- Closes the open end of a steel rail under a folding table, keeping out dirt and covering the sawn edge from hands.
- Datum: the rail's end face, on the tube's axis.
- Rail: 31.75 × 25.4 mm outside with 2.4 mm corner radii; 28.75 × 22.4 mm bore with 0.9 mm corner radii. Bore size varies a little with stock and powder coat.
- The bore is free for at least 30 mm inward. Outward there is 50 mm of free space, but nothing may stand proud of the rail's sides.
- Pushed in by hand or with a mallet, without glue, and must stay in when the table is knocked about.
- Rain, -20 to 50 °C.
- Four per table: 200,000 a year.

The bore varies, so the grip has to come from something that deforms. I mould the plug in TPU, with a shank smaller than the bore and eight narrow ribs, two on each side. Each stands 0.3 mm past the bore's wall at the cap and, with its draft, 0.2 mm at 12 mm in, and is squeezed as the plug goes in. The ribs are 12 mm long, then taper over another 2.5 mm to lead in.

The cap is 2.5 mm thick and matches the rail's outline, 31.75 × 25.4 mm with the same corners, so it covers the cut edge without standing proud. The shank is 16 mm long and hollow from its inner end. That keeps the wall near the cap's thickness, avoids sink marks and lets the sides give. One degree of draft lets both the shank and its core leave the mould, which parts at the shoulder.

The part in CadQuery (millimetres):

```python
"""Rail plug."""

from math import radians, tan
import cadquery as cq

DRAFT = 1
RAIL_W = 25.4
RAIL_H = 31.75
RAIL_T = 1.5
RAIL_R = 2.4
PLUG_L, PLUG_T, CORE_R = 16, 2.5, 1  # shank's length, cap's thickness and core's edge radius
RIB_L, RIB_H, RIB_W, RIB_GRIP = 12, 0.6, 2, 0.3  # on the rail plugs


def rounded_rect(length, width, radius):
    return cq.Sketch().rect(length, width).vertices().fillet(radius)


w, h = RAIL_H - 2 * RAIL_T, RAIL_W - 2 * RAIL_T
plate = cq.Workplane("XY").rect(RAIL_H, RAIL_W).extrude(-PLUG_T).edges("|Z").fillet(RAIL_R)
shank = (
    cq.Workplane("XY")
    .placeSketch(rounded_rect(w - 2 * RIB_H, h - 2 * RIB_H, RAIL_R + CORE_R))
    .extrude(PLUG_L, taper=DRAFT)
)
core = (
    cq.Workplane("XY", origin=(0, 0, PLUG_L))
    .placeSketch(rounded_rect(w - 2 * PLUG_T - RIB_H, h - 2 * PLUG_T - RIB_H, 2 * CORE_R))
    .extrude(-PLUG_L, taper=DRAFT)
    .faces("<Z")
    .edges()
    .fillet(CORE_R)
)

# Crush ribs with lead-ins
waist = RIB_W / 2 - RIB_L * tan(radians(DRAFT / 2))
rib = (
    cq.Workplane("XZ")
    .polyline([(0, 0), (RIB_W / 2, 0), (waist, RIB_L), (waist / 3, RIB_L + PLUG_T), (0, RIB_L + PLUG_T)])
    .close()
    .revolve(360, (0, 0), (0, 1))
    .val()
)
spread = 2 * RIB_GRIP - RIB_W
end_ribs = cq.Workplane("XY").rarray(w + spread, h / 2, 2, 2).eachpoint(lambda loc: rib.moved(loc))
side_ribs = cq.Workplane("XY").rarray(h / 2, h + spread, 2, 2).eachpoint(lambda loc: rib.moved(loc))

result = plate.union(shank).cut(core).union(end_ribs).union(side_ribs)
```
